A water jacket is needed for an artificial muscle made of a bundle of springs.

- The bundle and its holders are 32 mm across.
- Datum: the moving bracket's face. The fixed bracket's face is 263 mm away when the muscle is long and 183 mm when it is short.
- At each end the jacket starts 3 mm from the bracket, on a round seat 43.4 mm across that ends 18 mm from the bracket. Two cable ties hold it there, 3.6 mm wide and centred 6.5 and 11.5 mm from the bracket.
- A carriage passes 30 mm below the axis. The moving bracket's foot reaches 6 mm from the bracket's face, which is 3 mm under the jacket, and is hollowed to 25.2 mm from the axis.
- A separate thread in the wall, wound at 2.5 mm pitch, will hold the diameter.
- Water at 15 to 90 °C, 0.1 bar at most.
- Its own pull along the axis should stay near 10 N, and it must not fold. The springs should stay visible.
- One a year, without a mould.

The jacket has to follow 80 mm of travel with little force and stay clear enough to see through. Two-part silicone of Shore 00-30 does this and stands 90 °C. Stock tube starts near Shore A 30 and would pull some ten times as hard, so the jacket is brushed in coats onto a turning 43 mm rod, to a 2.3 mm wall, and cut to length. That needs no mould.

Fitted, it is 263 − 2 × 3 = 257 mm long. Its free length is 80 mm less, 177 mm, which it just reaches when the muscle is short. It must be tied on in that state. The ties then hold 10 mm at each end slack, and the 156 mm between them take the whole travel, a stretch of 51% when the muscle is long. It therefore never has to take compression, which would fold it. Tied on while stretched, it would be 6 mm too long between the ties when the muscle is short. I expect about 10 N at full stretch, to be measured.

As stretched, it is 46 mm outside with a 1.5 mm wall. The 43 mm bore is 0.4 mm smaller than the seats, so it grips them before the ties are drawn, and leaves 5.5 mm around the bundle for water, less where the filled tube sags. The slack ends keep their 2.3 mm wall and are 48 mm outside on the seats; there the jacket stays 6 mm clear of the carriage and 1.2 mm clear of the bracket's foot. Two low ridges run along the tube.

The model, in CadQuery:

```python
"""Sleeve. As it is fitted with the muscle long, stretched from its free length of 177. z = 0 is its end, 3 mm from the moving bracket's face, and Y points up."""

import math

import cadquery as cq

SPAN = 263
SLEEVE_D, SLEEVE_GAP, SEAM_R, SEAM_ANGLES = 46, 3, 0.5, (120, 60)
SLEEVE_WALL = 1.5  # Shore 00-30, as it is stretched; 2.3 when slack
SLEEVE_LEN = SPAN - 2 * SLEEVE_GAP

seam_radius = SLEEVE_D / 2 - SEAM_R / 2
seam_points = [
    (seam_radius * math.cos(math.radians(angle)), seam_radius * math.sin(math.radians(angle)))
    for angle in SEAM_ANGLES
]

seams = cq.Workplane("XY").pushPoints(seam_points).circle(SEAM_R).extrude(SLEEVE_LEN)

result = (
    cq.Workplane("XY")
    .circle(SLEEVE_D / 2)
    .circle(SLEEVE_D / 2 - SLEEVE_WALL)
    .extrude(SLEEVE_LEN)
    .union(seams)
)
```
